The hip shaft of a toy dog passes through both side walls of its gearbox. The walls are ABS, which would soon scuff on steel, so I need a bearing for each: two per toy, 200,000 a year.

From the wall's outer face, on the shaft's axis:
- the wall is 1.5 mm thick, with a 6.1 mm hole;
- the steel shaft is 4 mm in diameter, and 4.16 mm over the knurls at its ends, one of which must pass through both bearings;
- the hub of a lever on the shaft, 7.5 mm across, faces the wall at 1.1 mm outside;
- on one side a gear turns 2.8 mm inside the datum.

The shaft rocks about 26° once a second, greased. A child pressing the dog down while it is reared puts about 40 N on each bearing. The bearing goes in by hand from outside, before the shaft.

A slow rocking shaft with 40 N on it needs only a plain bearing, and acetal runs well on steel with a little grease. At this number it is moulded.

The body is 6 mm in diameter and slips into the 6.1 mm hole by hand. It reaches 1.8 mm into the wall, 0.3 mm past the inner face and 1 mm short of the gear. A flange of 8.2 mm diameter and 0.9 mm thickness stops it on the outside. The lever's hub then stands 0.2 mm from the flange and keeps the bush from working out, so it needs no press fit or cement.

The bore is 4.2 mm, 0.2 mm loose, with a lead-in at both ends for the shaft. The knurls pass it with only 0.04 mm to spare, so it must come out of the mould over 4.16 mm. Since the flange adds to the bearing's length, about 2.1 mm of straight bore carries the load: 40/(4 × 2.1) ≈ 5 MPa, which is light for acetal.

The part in CadQuery (millimetres):

```python
"""Hip bush. The lever's hub keeps it in the gearbox's wall. z = 0 is the flange's outer face, 0.9 outside the wall's outer face, and Z points into the gearbox."""

import cadquery as cq

PLAY = 0.2  # of a plain bearing, on the diameter
HIP_BUSH_D = 6
BUSH_L = 1.8
BUSH_FLANGE = (8.2, 0.9)
HIP_SHAFT_D = 4


def bore(d, z0, z1):
    """A hole along Z with a lead-in at both ends."""
    return (
        cq.Workplane("XZ")
        .polyline([(0, z0), (d / 2 + 0.2, z0), (d / 2, z0 + 0.3), (d / 2, z1 - 0.3), (d / 2 + 0.2, z1), (0, z1)])
        .close()
        .revolve(360, (0, 0), (0, 1))
    )


flange = BUSH_FLANGE[1]

bush = (
    cq.Workplane("XY")
    .circle(BUSH_FLANGE[0] / 2)
    .extrude(flange)
    .union(cq.Workplane("XY").circle(HIP_BUSH_D / 2).extrude(flange + BUSH_L))
    .faces(">Z")
    .edges()
    .chamfer(0.2)
    .cut(bore(HIP_SHAFT_D + PLAY, 0, flange + BUSH_L))
)

result = bush
```
